On the left of a hot-swap drive carrier a rail has to guide the unit in the bay's groove. Take x from the drive's plug end, z from its base, and depth from the outer face of the carrier's side wall, which is 1.0 mm stainless sheet. The groove's floor is 2.3 mm from that face, and the groove runs from z −0.8 to 14.8. Springs on the other side push the unit to the left with up to 4 N, and it must not rattle. Screw heads, 5.4 mm across and 1.3 high, sit on the wall at x 14 and 90.6, z 3, and are driven after the rail is on. A locking claw swings out sideways from x 101 forwards, between z 3.3 and 7.5. The wall turns inwards at 45° from x 98.7. Three air slots, 1.3 mm high, run round this bend from x 94.6 to 100, at z 4.4, 7.3 and 10.2. Parts must be V-0; 200,000 are needed yearly.

Sliding, a V-0 rating and this volume suggest an injection moulding in PC-ABS V0. The rail is 2.0 mm thick and lies mostly between z −0.6 and 11. This leaves 0.2 mm under its lower edge for sliding, and the nose taper runs down to the same edge. With the edge at z 1.2 it would be 2.0 mm above the groove's lower side, while the screw heads reach down to z 3 − 2.7 = 0.3. So the unit's left side would sink by 1.1 mm on the way to the plug, and then slide on the screw heads instead of the rail.

Three 2 mm pegs pass through the wall and are heat-staked in countersinks, so nothing stands out inside. Notches 6.4 mm wide, open at the bottom, leave 0.5 mm beside each screw head for driving.

Against rattle I cut a tongue free on three sides, 14.5 × 5.5 mm and 1.2 mm thick, with a pad 0.25 mm proud of the rail. Pressing it flush takes about 3 × 2400 × 0.79 × 0.25 / 8.5³ = 2.3 N; above that the rail itself bears. Its root is at the leading end, so it can't catch on the way in.

The nose tapers above, below and on its outer face to find the groove. At the front the rail forks from x 101, open from z 2.8 to 12, and lets the claw through. Bridges above and below follow the wall's slanted corner.

CAD program (FreeCAD, mm):

```python
"""Near rail, on the carrier's left.

x and z are the brief's; y starts at the drive's middle, so the wall's outer face is at y = -35.975 and depth runs to -y.
"""

import math

import FreeCAD as App
import Part
from FreeCAD import Vector

DRIVE_W = 69.85
DRIVE_H = 15
SIDE = DRIVE_W / 2
MOUNT_X = (14, 90.6)
MOUNT_Z = 3
SHEET = 1
CORNER = 2.7
INSIDE, BULKHEAD = SIDE + 0.05, 101.4  # the coated drive slips in between the walls
SKIN = INSIDE + SHEET
NOSE, NOSE_L, LEAD_L = 0.8, 5, 2.5  # rails and walls ramp down to the plug end
PEG_D = 2
PEG_PLAY = 0.2
SINK = 0.5
NEAR_T = 2
NEAR_LOW = -0.6  # 0.2 above the groove's lower side, and lower than the screw heads
NEAR_H = 11
RAIL_TOP = 14.4
NOTCH_W = 6.4
TONGUE_X, TONGUE_Z, TONGUE_RELIEF = (69, 83.5), (3.5, 9), 0.8
PRONG_GROOVES = ((8, 18.5), (4.2, 8.5))  # height and length
NEAR_PEGS = [(22, 5.5), (58, 5.5), (87, 7.5)]


def span(y, x0, x1, z0, z1):
    """A rectangle on the XZ plane at y, by its limits."""
    return Part.makePolygon([
        Vector(x0, y, z0), Vector(x1, y, z0), Vector(x1, y, z1), Vector(x0, y, z1), Vector(x0, y, z0),
    ])


def block(outline, depth):
    """An outline on an XZ plane, drawn straight out along -y (or +y if negative)."""
    return Part.Face(outline).extrude(Vector(0, -depth, 0))


def tapered(outline, depth, angle=1):
    """An outline on an XZ plane, drawn out along -y (or +y if negative) and narrowing with sharp corners."""
    tip = outline.makeOffset2D(-abs(depth) * math.tan(math.radians(angle)), join=2)
    tip.translate(Vector(0, -depth, 0))
    return Part.makeLoft([outline, tip], True)


def make_peg(diameter, grip):
    """A staked peg along +y through the chassis; it fills the countersink."""
    hole = (diameter + PEG_PLAY) / 2
    along = Vector(0, 1, 0)
    shank = Part.makeCylinder(diameter / 2, grip - SINK, Vector(0, 0, 0), along)
    head = Part.makeCone(hole, hole + SINK, SINK, Vector(0, grip - SINK, 0), along)
    return shank.fuse(head)


def rail_outline(y, rear, bottom, height, fork, end, low, high):
    """A rail's side view: a tapered nose, a low hump on top, notches for the screws, and a forked front end."""
    edges = []
    run = [
        Vector(65, y, height), Vector(rear + NOSE_L, y, height), Vector(rear, y, height - NOSE),
        Vector(rear, y, bottom + NOSE), Vector(rear + LEAD_L, y, bottom),
    ]
    r = NOTCH_W / 2
    for x in MOUNT_X:
        left, right = Vector(x - r, y, MOUNT_Z), Vector(x + r, y, MOUNT_Z)
        run += [Vector(x - r, y, bottom), left]
        edges += Part.makePolygon(run).Edges
        edges.append(Part.Arc(left, Vector(x, y, MOUNT_Z + r), right).toShape())
        run = [right, Vector(x + r, y, bottom)]
    run += [
        Vector(end, y, bottom),
        Vector(end, y, low),
        Vector(fork, y, low),
        Vector(fork, y, high),
        Vector(end, y, high),
        Vector(end, y, RAIL_TOP),
        Vector(95, y, RAIL_TOP),
        Vector(91, y, height),
        Vector(87, y, height),
    ]
    edges += Part.makePolygon(run).Edges
    edges.append(
        Part.Arc(Vector(87, y, height), Vector(76, y, height + 0.7), Vector(65, y, height)).toShape()
    )
    return Part.Wire(edges)


def tongue_relief(y):
    """The near rail's spring tongue stands off the chassis."""
    return block(
        span(y, TONGUE_X[0], TONGUE_X[1] + 1, TONGUE_Z[0] - 1, TONGUE_Z[1] + 1), TONGUE_RELIEF
    )


inner = -SKIN
outer = -SKIN - NEAR_T
fork, end, low, high = 101, 104.7, 2.8, 12

rail = tapered(rail_outline(inner, 0, NEAR_LOW, NEAR_H, fork, end, low, high), NEAR_T)

# bridges over and under the claw
rail = rail.fuse(tapered(span(inner, BULKHEAD - CORNER, end, high, RAIL_TOP), -3.3))
rail = rail.fuse(tapered(span(inner, BULKHEAD - CORNER, end, NEAR_LOW, low), -3.3))

# they follow the chassis' corner; front and nose narrow
for points in (
    [(98, -SKIN), (BULKHEAD - CORNER + 0.5, -SKIN), (BULKHEAD + 1.6, -SKIN + 4), (98, -SKIN + 4)],
    [(95, -SKIN - NEAR_T), (end, -SKIN - NEAR_T), (end, -SKIN - 0.8)],
    [(0, -SKIN - NEAR_T), (LEAD_L, -SKIN - NEAR_T), (0, -SKIN - NEAR_T + NOSE)],
):
    corners = [Vector(x, y, -DRIVE_H) for x, y in points]
    wedge = Part.Face(Part.makePolygon(corners + corners[:1]))
    rail = rail.cut(wedge.extrude(Vector(0, 0, 2 * DRIVE_H)))

# window over the wall's air slots, and the slot round the spring tongue
slot = block(
    span(outer, TONGUE_X[0], TONGUE_X[1] + 1, TONGUE_Z[0] - 1, TONGUE_Z[1] + 1), -NEAR_T
).cut(block(span(outer, *TONGUE_X, *TONGUE_Z), -NEAR_T))
rail = rail.cut(slot)
rail = rail.cut(block(span(outer, 95.8, fork - 1.1, low + 0.6, high), -NEAR_T))
rail = rail.cut(tongue_relief(inner))

# the tongue's pad
rail = rail.fuse(
    Part.makeCone(
        2.6, 2.6 - 0.25, 0.25, Vector(TONGUE_X[1] - 6, outer, sum(TONGUE_Z) / 2), Vector(0, -1, 0)
    )
)

for z, reach in PRONG_GROOVES:  # grooves at the rear, cut through at the tip
    for length, depth in ((reach, NEAR_T / 2), (LEAD_L, NEAR_T)):
        groove = Part.makeBox(length, depth, 2, Vector(-1, outer, z - 1))
        groove = groove.fuse(
            Part.makeCylinder(1, depth, Vector(length - 1, outer, z), Vector(0, 1, 0))
        )
        rail = rail.cut(groove)

peg = make_peg(PEG_D, SHEET)
for x, z in NEAR_PEGS:
    rail = rail.fuse(peg.translated(Vector(x, -SKIN, z)))

result = rail.removeSplitter()
Part.show(result)
```
